Job: guard the water outlet on top of a pool robot, close above a propeller, without choking it.

Measured from the outlet's axis and up from the seat in the deck:

- Round pocket 70.3 across; the deck's surface is crowned, 9 to 10 above the seat along the robot's middle and about 6 at the ears' ends.
- Two ear pockets, 11.3 wide and 94.3 over both ends, with pilot holes for 2.9 mm screws at x ±41.5.
- Two round notches of 5.3 at (±23.4, −26).
- A duct of 63.8 bore ends 0.6 below the seat; the propeller's hub reaches to 13 below.
- 250 to 290 l/min flow upward.
- A 12 mm test finger must not pass.
- The owner removes it to clear hair.
- Sun and chlorinated water; 30,000 a year.

Every slat costs flow, so I want as few as the finger allows. Four slats at a pitch of 12.4, each 3.1 thick at its waist, leave gaps of 9.3. The two outer gaps, against the ring, reach 11.5 at their widest and still stop a 12 mm finger. About 2,400 mm² stay open, so 250 l/min leave at 1.7 m/s.

Below the waist the slats taper to 0.8 toward the propeller, to part the stream with a thin edge. Above it they narrow slightly. The mould therefore opens at the waist with no slides. The gate feeds a short post under one slat, where nobody sees it.

The bore is 63.2 at the waist and widens both ways. Two ears take the screws, with the heads sunk on to 2 mm of floor. Two keys fit the notches on one side only, so the curved top can't go in backward. ASA keeps its colour in the sun.

CAD program (CadQuery, mm):

```python
"""Grille. The outlet's axis stands at x = 0, y = 21, and the seat in the deck lies at z = 193."""

import math
import cadquery as cq

SIDES = (1, -1)
DRAFT = 1.0
PIN_DRAFT = 0.6
CLEAR_S = 3.2
GATE_POST = 2.6  # across the hidden posts through which the melt enters
PUMP_Y, OUTLET_D, EAR_X = 21, 70, 41.5
EAR_Z = 193
SLAT_T, SLAT_PITCH = 3.1, 12.4
SLAT_WAIST, GRILLE_GATE = EAR_Z + 6, (0, PUMP_Y + SLAT_PITCH / 2)  # under their waist the slats taper toward the propeller
EARS = [(s * EAR_X, PUMP_Y) for s in SIDES]
NUBS = [(OUTLET_D / 2 * math.cos(math.radians(a)), PUMP_Y + OUTLET_D / 2 * math.sin(math.radians(a))) for a in (-48, -132)]
CROWN_Z, CROWN_ACROSS, CROWN_ALONG = 204, 250, 1100


def steps(first, last, count):
    return [first + (last - first) * k / count for k in range(count + 1)]


def lean(height, angle=DRAFT):
    return abs(height) * math.tan(math.radians(angle))


def polar(radius, angle):
    return radius * math.cos(math.radians(angle)), radius * math.sin(math.radians(angle))


def pin(d, z0, z1, at=(0, 0), draft=PIN_DRAFT):
    """A round boss or core pin, d across at z0; it narrows toward z1 by the draft, or widens if that is negative."""
    height = abs(z1 - z0)
    base, direction = cq.Vector(at[0], at[1], z0), cq.Vector(0, 0, 1 if z1 > z0 else -1)
    if not draft:
        return cq.Workplane(obj=cq.Solid.makeCylinder(d / 2, height, base, direction))
    return cq.Workplane(obj=cq.Solid.makeCone(d / 2, d / 2 - lean(height, draft), height, base, direction))


def pad(width, length, radius, z0, z1, at=(0, 0), draft=DRAFT):
    """A block with round corners, of that size at z0; it narrows toward z1 by the draft."""
    sketch = cq.Sketch().rect(width, length).vertices().fillet(radius).reset()
    return cq.Workplane("XY", origin=(at[0], at[1], z0)).placeSketch(sketch).extrude(z1 - z0, taper=draft)


def crown(depth=0.0):
    """All that lies depth under the crown, the robot's curved top; a negative depth reaches above it."""
    half, rise = polar(CROWN_ACROSS - depth, 60)
    sections = []
    for y in steps(-210, 150, 4):
        top = crown_at(0, y) - depth
        low = top - (CROWN_ACROSS - depth) + rise
        sections.append(
            cq.Workplane("XZ", origin=(0, y, 0))
            .moveTo(-half, low)
            .threePointArc((0, top), (half, low))
            .lineTo(half, 90)
            .lineTo(-half, 90)
            .close()
            .val()
        )
    return cq.Workplane(obj=cq.Solid.makeLoft(sections))


def crown_at(x, y):
    return CROWN_Z - x * x / (2 * CROWN_ACROSS) - y * y / (2 * CROWN_ALONG)


def grille_block(draft):
    """The grille's ring with its two ears and two keys."""
    block = pad(2 * EAR_X + 11, 11, 5.3, EAR_Z, 210, (0, PUMP_Y), draft)
    for d, at in ((OUTLET_D, (0, PUMP_Y)), *((5, nub) for nub in NUBS)):
        block = block.union(pin(d, EAR_Z, 210, at, draft))
    return block


flank = [(0.4, EAR_Z), (1.1, EAR_Z + 2), (SLAT_T / 2, SLAT_WAIST), (SLAT_T / 2 - lean(212 - SLAT_WAIST), 212)]
slat = (
    cq.Workplane("YZ", origin=(-OUTLET_D / 2, 0, 0))
    .polyline(flank + [(-y, z) for y, z in flank[::-1]])
    .close()
    .extrude(OUTLET_D)
)
slats = [slat.translate((0, PUMP_Y + SLAT_PITCH * k, 0)) for k in (-1.5, -0.5, 0.5, 1.5)]

grille = grille_block(PIN_DRAFT).intersect(crown(-1.2))
for end in (EAR_Z, 211):
    opening = pin(OUTLET_D - 6.8, SLAT_WAIST, end, (0, PUMP_Y), -DRAFT)
    for bar in slats:
        opening = opening.cut(bar)
    grille = grille.cut(opening)
grille = grille.union(pin(GATE_POST, EAR_Z, SLAT_WAIST, GRILLE_GATE, -DRAFT))
for at in EARS:
    grille = grille.cut(pin(6.6, EAR_Z + 2, 210, at, -DRAFT)).cut(pin(CLEAR_S, EAR_Z, 210, at, 0))
# ears and keys are cored from below
for s in SIDES:
    grille = grille.cut(pad(2.8, 8, 1, EAR_Z, EAR_Z + 6.5, (s * OUTLET_D / 2, PUMP_Y)))
for at in NUBS:
    grille = grille.cut(pin(2.4, EAR_Z, EAR_Z + 8.5, at))

result = grille
```
